- Holds and shields the camera at the nose of a racing quadcopter.
- Datum: upper face of the lower plate, midway between the two front posts; y forward, z up.
- Posts: 3.5 mm diameter at x = ±8, 14 mm high between two plates. The upper plate ends at y = 2.7.
- Camera: body 13.4 x 12.4 x 8.5 mm, lens 10 mm across, 16.5 mm long overall. It looks up at 25 degrees, goes in from the front and must come out again without solder or glue. Its lead leaves at the back.
- A capacitor, 6.3 mm across and 8 mm long, lies across the lower plate at y = 5, from x = -3.1 to 4.9.
- Propeller tips sweep past at x = ±12.
- Load: 3 g of camera at 20 g, and knocks from the front.
- Printers run rigid filament only. 200 a year.

The propellers leave 24 mm of width between their tips. The hood is 18.2 mm wide there, so each tip clears it by 2.9 mm.

The body is a bevelled tube, 18.2 mm long, tilted 25 degrees. The lens ends 0.5 mm behind its rim, so a flat obstacle meets the rim first. It is PETG, printed standing on the front face, so the layers ring the camera and nothing needs support.

Rigid plastic can't stretch round a camera. I leave 0.3 mm all round the body and let eight small ribs, two on each wall, bite 0.05 mm. Sloping ledges at the back stop the camera and print without support.

Two cheeks run back to sleeves with 3.8 mm bores, which slide down the posts. They fill the 14 mm between the plates, so the hood needs no screws. The 10 mm between the cheeks stays open for the lead and the capacitor.

The model, in CadQuery:

```python
"""Camera hood."""

from math import cos, radians, sin
import cadquery as cq

BELLY, BOTTOM_T = 2, 3  # underside of the bottom plate above the floor, and its thickness
DECK = BELLY + BOTTOM_T
STANDOFF_D = 3.5
STANDOFF_L = 14
ROOF = DECK + STANDOFF_L
FRONT_POST = (8, 18.3)
PLAY = 0.15
RIB_R, RIB_GRIP, RIB_LEAD_IN = 0.5, 0.05, 2  # crush ribs grip the camera
SLEEVE_D, SLEEVE_BORE = 6, STANDOFF_D + 2 * PLAY
HOOD_TILT, HOOD_AT = 25, (0, 25.1, 14.8)  # middle of the hood's rear face
HOOD_W, HOOD_H, HOOD_L, HOOD_BEVEL, HOOD_LEAD_IN = 18.2, 17, 18.2, 2.4, 0.6
CHEEK_BLEND = 4
CAMERA_W = 13.4
CAMERA_H = 12.4
CAMERA_BODY = 8.5
CAMERA_IN = 1.2  # its back, inside the hood's rear face
CAMERA_GAP, CAMERA_RIBS, SEAT_W = 0.3, 7, 10.2  # round its body; between the two ribs of a wall; the opening behind it


def polar(r, angle):
    a = radians(angle)
    return r * cos(a), r * sin(a)


HOOD_PLANE = cq.Plane(origin=HOOD_AT, xDir=(-1, 0, 0), normal=(0, *polar(1, HOOD_TILT)))
RIB_IN = RIB_R - RIB_GRIP  # from the face that a rib grips to the rib's axis


def rounded(w, h, r):
    return cq.Sketch().rect(w, h).vertices().fillet(r)


def camera_section(more=0.0):
    return rounded(CAMERA_W + 2 * more, CAMERA_H + 2 * more, 1 + more)


def make_hood():
    """z runs along the camera's axis from the tube's rear face.

    FRONT_POST and HOOD_AT count from the craft's middle on the floor, where the brief's datum lies at (0, 18.3, 5).
    """
    x, y = FRONT_POST
    side, between, craft = HOOD_W / 2, 2 * x - SLEEVE_D, cq.Location(HOOD_PLANE).inverse
    low, high = (HOOD_PLANE.toWorldCoords((0, v, 0)) for v in (HOOD_BEVEL - HOOD_H / 2, (ROOF - HOOD_AT[2]) / cos(radians(HOOD_TILT))))
    seat, grip = CAMERA_IN * (1 + 2 * CAMERA_GAP / (CAMERA_W - SEAT_W)), CAMERA_IN + CAMERA_BODY
    rib = turned_part([(0, seat + RIB_R), (RIB_R, seat + 2 * RIB_R), (RIB_R, grip), (0, grip + RIB_LEAD_IN)]).val()

    # cheeks, from the camera's tube back to the standoffs
    cheeks = (
        cq.Workplane("YZ")
        .polyline([(y, DECK), (y + CHEEK_BLEND, DECK), (low.y, low.z), (high.y, ROOF), (y, ROOF)])
        .close()
        .extrude(side, both=True)
    )
    # sleeves
    post = cq.Workplane("XY", origin=(x, y, DECK))
    web = post.polyline([(0, 0), polar(SLEEVE_D / 2, 35), (side - x, CHEEK_BLEND), (0, CHEEK_BLEND)]).close().extrude(STANDOFF_L)
    sleeve = post.circle(SLEEVE_D / 2).extrude(STANDOFF_L).union(web)
    # open between the cheeks, for the camera's lead
    opening = (
        cq.Workplane("XY", origin=(0, y, DECK))
        .rect(between, 2 * HOOD_L)
        .pushPoints([(-x, 0), (x, 0)])
        .circle(SLEEVE_BORE / 2)
        .extrude(STANDOFF_L)
    )
    mount = cheeks.union(sleeve).union(sleeve.mirror("YZ")).cut(opening)

    tube = cq.Workplane("XY").rect(HOOD_W, HOOD_H).extrude(HOOD_L).edges("|Z").chamfer(HOOD_BEVEL)
    hood = cq.Workplane(obj=mount.val().moved(craft)).union(tube)

    # the camera goes in from the front
    hood = hood.cut(cq.Workplane("XY", origin=(0, 0, seat)).placeSketch(camera_section(CAMERA_GAP)).extrude(HOOD_L - seat))
    hood = hood.newObject(hood.faces(">Z").val().innerWires()[0].Edges()).chamfer(HOOD_LEAD_IN)

    # slopes that stop the camera's back
    slopes = (
        cq.Workplane("XY")
        .placeSketch(
            rounded(SEAT_W, CAMERA_H + 2 * PLAY, 1.2),
            camera_section(CAMERA_GAP).moved(cq.Location((0, 0, seat))),
        )
        .loft()
    )
    hood = hood.cut(slopes)

    # two ribs on each wall grip its body
    for dx, dy in ((CAMERA_W + 2 * RIB_IN, CAMERA_RIBS), (CAMERA_RIBS, CAMERA_H + 2 * RIB_IN)):
        hood = hood.union(cq.Workplane("XY").rarray(dx, dy, 2, 2).eachpoint(lambda loc: rib.moved(loc)))
    return hood


def turned_part(profile):
    """A solid of revolution about z, from (radius, height) corners."""
    return cq.Workplane("XZ").polyline(profile).close().revolve(360, (0, 0, 0), (0, 1, 0))


result = make_hood()
```
